An electric motor stands in a closed plastic cup with water outside. It loses up to 10 W, and the air between can and cup would trap that heat. Fill the gap so that the heat gets out, and steady the motor's free end.

Distances run down from the motor's mounting face:

- Can: 35.8 mm across, 57 mm long.
- Cup, inside: 42.7 mm across at 19 mm, narrowing evenly to 41.5 mm at 54 mm. The cup is pushed over the motor on assembly.
- Two leads, 1.8 mm thick, run down the side of the can, 30° apart, and must not be pinched.
- The gap may be filled anywhere between 18 and 57 mm.
- Water up to 45 °C; the can should stay below 90 °C, of which the cup's own wall takes about 23 K.

One per robot, 30,000 a year.

Heat needs contact on both faces, whatever the tolerances of can and cup, so the filler is a soft sleeve of silicone, loaded with alumina to 2 W/m K and moulded as a ring.

It covers the can from 19 to 54 mm below the face. Over 35 mm of height and about 2.8 mm of thickness, 10 W costs 10 × 0.0028 / (2 × 0.0039) = 4 K.

The bore is 35.0 mm, 0.8 mm under the can, so the sleeve stretches on and stays put. But the can stretches the bore by 0.4 mm in radius, which pushes the outside out by about 0.36 mm. A plain sleeve, moulded 0.05 mm larger in radius than the cup, would therefore be 0.41 mm larger on its can: with 1° of taper it would grip 0.41 / tan 1° = 23 mm before the end of the stroke, and the squeezed rubber would press on the leads. Shrinking the outside by 0.36 mm would leave only 0.05 mm of squeeze, while the tolerances of sleeve, cup and can may add up to about 0.25 mm in radius.

The outside therefore has the cup's taper but is moulded 0.7 mm smaller in radius, 41.3 mm across at the top and 40.1 mm at the lower edge. It carries twelve lengthwise ribs 0.7 mm high and 1 mm wide, about 11 mm apart, with none over a lead. On the can, the ribs stand 0.36 mm larger in radius than the cup, so they still press on it by 0.11 mm in a loose pair. They meet the cup 0.36 / tan 1° = 21 mm before the end of the stroke, but their rubber can give way: the outside between them stays 0.34 mm clear of the cup, and 0.09 mm in a tight pair, which leaves 0.9 mm² between two ribs for the 0.6 mm² that a rib is squeezed by. Grease fills the rest, at most 0.59 mm: at 0.2 W/m K that adds up to 10 × 0.00059 / (0.2 × 0.0044) = 7 K. With the cup's 23 K, the can stays near 45 + 23 + 4 + 7 = 79 °C at worst in 45 °C water. The ribs slope in at their lower ends as a lead-in, and the bore is flared at the top. Two grooves, 1.9 mm wide and deep and open to the bore, hold the leads against the can, with at least 0.6 mm of rubber over them.

CAD program (OpenSCAD, mm):

```openscad
// Motor sleeve. Stretched over the can and greased into the wet cup, it takes the motor's heat to the water and steadies its tail; its grooves hold the leads.
// z runs up, and the motor's mounting face lies at z = 89.

$fn = 96;
eps = 0.01;

DRAFT = 1;
POD_WALL = 3.5;
POD_Z = 70.5;
LID_Z = POD_Z - POD_WALL;
CUP_R = 23.5;
CUP_WALL = 2.2;
MOTOR_D = 35.8;
SLEEVE_LOW = 35;
SLEEVE_TOP = 70;
SLEEVE_GRIP = 0.4;
MOTOR_WIRES = [250, 220];
MOTOR_WIRE_D = 1.8;
// moulded to the cup's size; the can's stretch presses them against it
RIBS = 12;
RIB_W = 1;
RIB_H = 0.7;

// The radius inside the lid's cup.
function cup_room_r(z) = CUP_R - CUP_WALL - (LID_Z - z) * tan(DRAFT);

WIRE_R = (MOTOR_D + MOTOR_WIRE_D) / 2 + 0.05;

bore = MOTOR_D / 2 - SLEEVE_GRIP;
rib_root = MOTOR_D / 2 + 1.5;

module rib() {
    rotate([90, 0, 0])
        linear_extrude(RIB_W, center = true)
            polygon([
                [rib_root, SLEEVE_LOW + 0.5],
                [cup_room_r(SLEEVE_LOW + 3), SLEEVE_LOW + 3],
                [cup_room_r(SLEEVE_TOP), SLEEVE_TOP],
                [rib_root, SLEEVE_TOP]
            ]);
}

module body() {
    rotate_extrude()
        polygon([
            [bore, SLEEVE_LOW],
            [cup_room_r(SLEEVE_LOW) - RIB_H, SLEEVE_LOW],
            [cup_room_r(SLEEVE_TOP) - RIB_H, SLEEVE_TOP],
            [MOTOR_D / 2 + 0.6, SLEEVE_TOP],
            [bore, SLEEVE_TOP - 1.5]
        ]);
}

module groove() {
    translate([WIRE_R - SLEEVE_GRIP - 1, 0, SLEEVE_LOW - eps])
        linear_extrude(SLEEVE_TOP - SLEEVE_LOW + 2 * eps)
            hull()
                for (x = [-1, 1])
                    translate([x, 0])
                        circle(d = MOTOR_WIRE_D + 0.1);
}

difference() {
    union() {
        body();
        // none over a lead
        for (k = [0 : RIBS - 1])
            rotate([0, 0, 90 - MOTOR_WIRES[0] + 360 * (k + 0.5) / RIBS])
                rib();
    }
    // the can's stretch moves them out to the leads
    for (a = MOTOR_WIRES)
        rotate([0, 0, 90 - a])
            groove();
}
```
